A lithium cell slides in from a drone's tail, between two circuit boards. One piece should carry it and keep its neighbours in place. Datum: floor z = 0, body centre x = y = 0, nose toward -y.

- Cell: 17 x 8 x 40, 8.8 thick when swollen; front y = -15.2, underside z = 10.8.
- Hull posts for 1.4 screws: (±11.6, -7.5) and (±11.6, 9.5), tops z = 18.6.
- Upper board: underside z = 20.3, rear edge y = 18.5, same screws.
- Lower board: top z = 8.2; press it down near x = ±8.4.
- Camera: back y = -17.5, top z = 16; stop it moving back or up.
- Door latches: x = ±9.35 to 10.45, front ends y = 12.1, top z = 16.2; guide them from above.
- Two 1.2 mm power leads at x = ±1.3, undersides z = 21.1; keep pulls off their solder.

Behind y = 14.2 the hull is 21.1 wide below z = 16.4. The cell hits forward with 3 N. 100,000 yearly.

One ABS moulding does all of this without screws of its own. Four ears, 1.7 thick, fill the space between the posts and the upper board, and the board's screws clamp them.

The bay is 17.6 wide and 8.9 high under its rear bridge, so a swollen cell still slides out. A front wall takes the 3 N. Two windows in the 0.95 floor save weight and let air reach the cell.

Four legs of 1.6 diameter reach down to z = 8.2 and hold the lower board. Two hooks in front stand behind the camera and over it. Rails at z = 16.35 pass 0.15 above the latches.

The bridge crosses the cell at y = 18.7 to 21, just behind the upper board. It carries a comb with two slots 1.05 wide, which grip the 1.2 leads. The slots open upward, so the leads are pressed in from above and the mould needs no slide.

The part in build123d (millimetres):

```python
"""Battery holder. A tray for the cell, which also holds the recorder board down and the camera in, guides the door's latches and grips the power lead."""

import math
from build123d import *

WALL = 0.95
TRAY_WALL = 1.05
DRAFT, LEAST_DRAFT = 1.5, 0.6
CLEAR_D = 1.6
TAIL_Y = 22.5  # the seam of the battery door
LENS_Z = 12
CELL_W = 17
CELL_T = 8
CELL_FRONT = -15.2
CELL_Z = 10.8
BAY_W, BAY_H = CELL_W + 0.6, CELL_T + 0.9  # room for a cell that has swollen by a tenth
HOLDER_FRONT, HOLDER_REAR, EAR_Z, EAR_D = CELL_FRONT - 0.3, 18.3, 18.6, 3.8
HOLDER_NOTCH_X, HOLDER_NOTCH_Y, HOLDER_NOTCH_Z, HOLDER_WINDOW_W = (3.5, 7.8), (-5, 7), 12.6, 13
BRIDGE_Y = (18.7, 21)  # the holder's bridge over the cell, which carries the comb
LATCH_T = 1.1
LATCH_H = 3.4
LATCH_Z = 12.8
LATCH_TIP = 12.1
LATCH_PLAY = 0.15
LATCH_X = BAY_W / 2 + 0.55  # at the barb it has 0.6 to bend in beside a cell of 17.5, and needs 0.5
JAMB_X = LATCH_X + LATCH_T + 0.1
LEAD_NOTCH_Z = LATCH_Z + LATCH_H
LEAD_IN = 0.5
BOARD_T = 0.8
FLIGHT_Z = 20.3
FLIGHT_TOP = FLIGHT_Z + BOARD_T
BOARD_SCREWS = [(side * 11.6, y) for y in (-7.5, 9.5) for side in (1, -1)]
RECORDER_Z = 7.4
RECORDER_LEDGE_Y = 9.5
HOLDER_LEGS, HOLDER_LEG_D = [(side * 8.4, y) for y in (-11.6, RECORDER_LEDGE_Y) for side in (1, -1)], 1.6
CAMERA_W = 8
CAMERA_Y = -21
CAMERA_T = 3.5
POWER_WIRE = 1.2
POWER_PADS = [(1.3, 13.6), (-1.3, 13.6)]  # plus, minus; the comb's slots lie in line with them
COMB_SLOT, COMB_H = POWER_WIRE - 0.15, 2.2


def taper(d, z0, z1, draft=DRAFT):
    """An upright round of diameter d at z0, which narrows toward z1 by the draft."""
    far = d / 2 - abs(z1 - z0) * math.tan(math.radians(draft))
    return Solid.make_cone(d / 2, far, abs(z1 - z0), Plane((0, 0, z0), x_dir=(1, 0, 0), z_dir=(0, 0, z1 - z0)))


def rod(d, z0, z1):
    return Solid.make_cylinder(d / 2, z1 - z0, Plane((0, 0, z0)))


def block(xs, ys, z0, z1, draft=DRAFT, corner=0):
    """A block with the given sides at z0, which narrows toward z1 by the draft."""
    with BuildPart() as part:
        for z, less in ((z0, 0), (z1, 2 * abs(z1 - z0) * math.tan(math.radians(draft)))):
            with BuildSketch(Plane((sum(xs) / 2, sum(ys) / 2, z))) as outline:
                Rectangle(abs(xs[1] - xs[0]) - less, abs(ys[1] - ys[0]) - less)
                if corner:
                    fillet(outline.vertices(), corner)
        loft(ruled=True)
    return part.part


def profile_bar(xs, *outline):
    """A bar along x, with that outline in y and z."""
    with BuildPart() as part:
        with BuildSketch(Plane.YZ.offset(min(xs))):
            Polygon(*outline, align=None)
        extrude(amount=abs(xs[1] - xs[0]), dir=(1, 0, 0))
    return part.part


def about(size, middle=0):
    return middle - size / 2, middle + size / 2


def holder_inside():
    """The bay of the cell, the windows in its floor and walls, and the screw holes."""
    with BuildPart() as part:
        add(block(about(BAY_W + 0.2), (HOLDER_FRONT - 0.1, HOLDER_REAR + 0.2), FLIGHT_Z, CELL_Z, LEAST_DRAFT))
        add(profile_bar(about(BAY_W - 0.2), (HOLDER_REAR - 2, CELL_Z + 0.25), (HOLDER_REAR + 0.1, CELL_Z - LEAD_IN), (HOLDER_REAR + 0.1, CELL_Z + 0.25)))
        add(block(about(BAY_W + 6), HOLDER_NOTCH_Y, FLIGHT_Z, HOLDER_NOTCH_Z, 8))
        for side in (1, -1):
            add(block([side * x for x in HOLDER_NOTCH_X], about(5, HOLDER_FRONT), FLIGHT_Z, HOLDER_NOTCH_Z + 1, 3))
        for ys in ((-12.8, -1), (1, 15)):  # they save weight and let air reach the cell
            add(block(about(HOLDER_WINDOW_W), ys, CELL_Z + 0.5, CELL_Z - WALL, corner=2))
        with Locations(*BOARD_SCREWS):
            add(rod(CLEAR_D, EAR_Z, FLIGHT_Z))
    return part.part


def comb():
    """Two slots, open upward and in line with the power pads. The lead is pressed into them before the shells close, so that a pull doesn't reach the solder."""
    top = FLIGHT_TOP + COMB_H
    with BuildPart() as part:
        add(block(about(2 * POWER_PADS[0][0] + COMB_SLOT + 2 * TRAY_WALL + 0.1), (BRIDGE_Y[0] + 0.1, BRIDGE_Y[1] - 0.1), FLIGHT_Z, top, 1))
        for x, _ in POWER_PADS:
            add(block(about(COMB_SLOT + 0.03, x), about(8, BRIDGE_Y[0]), top, FLIGHT_TOP, LEAST_DRAFT), mode=Mode.SUBTRACT)
        chamfer(part.edges().group_by(Axis.Z)[-1].filter_by(Axis.Y).sort_by(Axis.X)[1:-1], 0.4)
    return part.part


floor, camera_back, camera_top = CELL_Z - WALL, CAMERA_Y + CAMERA_T, LENS_Z + CAMERA_W / 2
wall_end, rail_z, rail_x = LATCH_TIP - 0.6, LEAD_NOTCH_Z + LATCH_PLAY, LATCH_X + TRAY_WALL
with BuildPart() as holder:
    add(block(about(BAY_W + 2 * TRAY_WALL + 0.2), (HOLDER_FRONT - TRAY_WALL - 0.1, wall_end), FLIGHT_Z, floor, LEAST_DRAFT))
    add(block(about(CELL_W - 1), (wall_end - 1, HOLDER_REAR), CELL_Z, floor))
    for x, y in BOARD_SCREWS:  # ears
        add(Pos(x, y) * taper(EAR_D, FLIGHT_Z, EAR_Z))
        add(block((math.copysign(BAY_W / 2 + 0.3, x), x), about(EAR_D - 0.4, y), FLIGHT_Z, EAR_Z))
    for side in (1, -1):  # two hooks behind and over the camera
        hook = profile_bar(about(2, side * 2.3), (HOLDER_FRONT - 0.5, FLIGHT_Z), (CAMERA_Y + 1, FLIGHT_Z), (CAMERA_Y + 1.2, camera_top + 0.05), (camera_back, camera_top + 0.05),
                           (camera_back + 0.1, floor + 0.8), (camera_back + 0.7, floor), (HOLDER_FRONT - 0.5, floor))
        add(hook & block(about(TRAY_WALL + 0.2, side * 2.3), (CAMERA_Y, HOLDER_FRONT), FLIGHT_Z + 0.5, floor - 0.5, LEAST_DRAFT))
    for side in (1, -1):  # rails over the door's latches
        rail = profile_bar((side * BAY_W / 2, side * JAMB_X), (wall_end - 1, FLIGHT_Z), (wall_end - 1, rail_z), (BRIDGE_Y[1] - 1, rail_z), (BRIDGE_Y[1], rail_z + 0.8), (BRIDGE_Y[1] + 0.1, FLIGHT_Z))
        add(rail & block((side * (LATCH_X - 0.05), side * rail_x), (0, TAIL_Y), FLIGHT_Z, rail_z - 1, LEAST_DRAFT))
    roof = CELL_Z + BAY_H
    add(profile_bar(about(2 * rail_x - 0.4), (BRIDGE_Y[0], roof), (BRIDGE_Y[1] - 0.8, roof), (BRIDGE_Y[1], FLIGHT_Z - 0.1), (BRIDGE_Y[1], roof + TRAY_WALL), (BRIDGE_Y[0], roof + TRAY_WALL)))
    add(comb())
    with Locations(*HOLDER_LEGS):
        add(taper(HOLDER_LEG_D, floor, RECORDER_Z + BOARD_T))
    add(holder_inside(), mode=Mode.SUBTRACT)

result = holder.part
```
